Gloved, wet fingers close a surgical clamp with this nut. They should reach 0.5 N m easily; a strong hand gives 1 N m.

It runs on a hardened stainless stud, M7 x 1, and pushes down with up to 814 N through a plastic washer: 9 mm bore, 14.5 mm outside, 3 mm thick. The washer has to stay on the nut when the nut is taken off, turn with it, and come off only when prised. Nothing but the washer may touch the arm below, which is a flat tail 18 to 22 mm wide; fingers need room above it. With the clamp open, only the lowest 10 mm of the nut is on the thread.

It is washed and steamed at 132 °C after each use. Plan for 1,500 a year.

Stainless 303 resists the steam and cuts cleanly, which matters for a piece that is turned, knurled and tapped from bar.

The grip is a disc 25 mm across and 4.5 mm thick, with 80 shallow grooves for wet gloves and 0.5 mm chamfers at both edges. For 0.5 N m each of two fingers pushes 0.5 / 0.025 = 20 N. A 13 mm hub, 8 mm high, lifts the disc off the washer and makes finger room over the tail.

Below the hub a sleeve of 9.06 mm holds the washer 0.06 mm tight, with a 0.3 mm lead chamfer for pushing it on. It is 2.5 mm long, so it ends 0.5 mm short of the washer's face and never reaches the arm. The thread goes right through, 15 mm in all, which leaves a good hold when the clamp is open and lets the bore rinse.

The part in FreeCAD (millimetres):

```python
"""Thumb nut."""

import FreeCAD as App
import Part
from FreeCAD import Vector

THREAD_D = 7
DISC_D, DISC_T, DISC_BREAK = 25, 4.5, 0.5
HUB_D, HUB_H = 13, 8
KNURLS, KNURL_DEPTH = 80, 0.3
WASHER_BORE, TIGHT = 9, 0.06  # the washer is pushed onto a sleeve of the hub, and stays with the nut
SLEEVE_H, SLEEVE_LEAD = 2.5, 0.3

disc = Part.makeCylinder(DISC_D / 2, DISC_T, Vector(0, 0, HUB_H))
rims = [e for e in disc.Edges if isinstance(e.Curve, Part.Circle)]
disc = disc.makeChamfer(DISC_BREAK, rims)

hub = Part.makeCylinder(HUB_D / 2, HUB_H)

sleeve = Part.makeCylinder((WASHER_BORE + TIGHT) / 2, SLEEVE_H, Vector(0, 0, -SLEEVE_H))
lead_edges = [e for e in sleeve.Edges if e.BoundBox.ZMax < -SLEEVE_H / 2]
sleeve = sleeve.makeChamfer(SLEEVE_LEAD, lead_edges)

outline = Part.makePolygon([
    Vector(DISC_D / 2 + KNURL_DEPTH, 0, HUB_H),
    Vector(DISC_D / 2, KNURL_DEPTH, HUB_H),
    Vector(DISC_D / 2 - KNURL_DEPTH, 0, HUB_H),
    Vector(DISC_D / 2, -KNURL_DEPTH, HUB_H),
    Vector(DISC_D / 2 + KNURL_DEPTH, 0, HUB_H),
])
knurl = Part.Face(outline).extrude(Vector(0, 0, DISC_T))
knurls = [
    knurl.rotated(Vector(0, 0, 0), Vector(0, 0, 1), i * 360 / KNURLS)
    for i in range(KNURLS)
]

bore = Part.makeCylinder(THREAD_D / 2, SLEEVE_H + HUB_H + DISC_T, Vector(0, 0, -SLEEVE_H))

result = disc.fuse(hub).fuse(sleeve).cut(knurls).cut(bore)
Part.show(result)
```
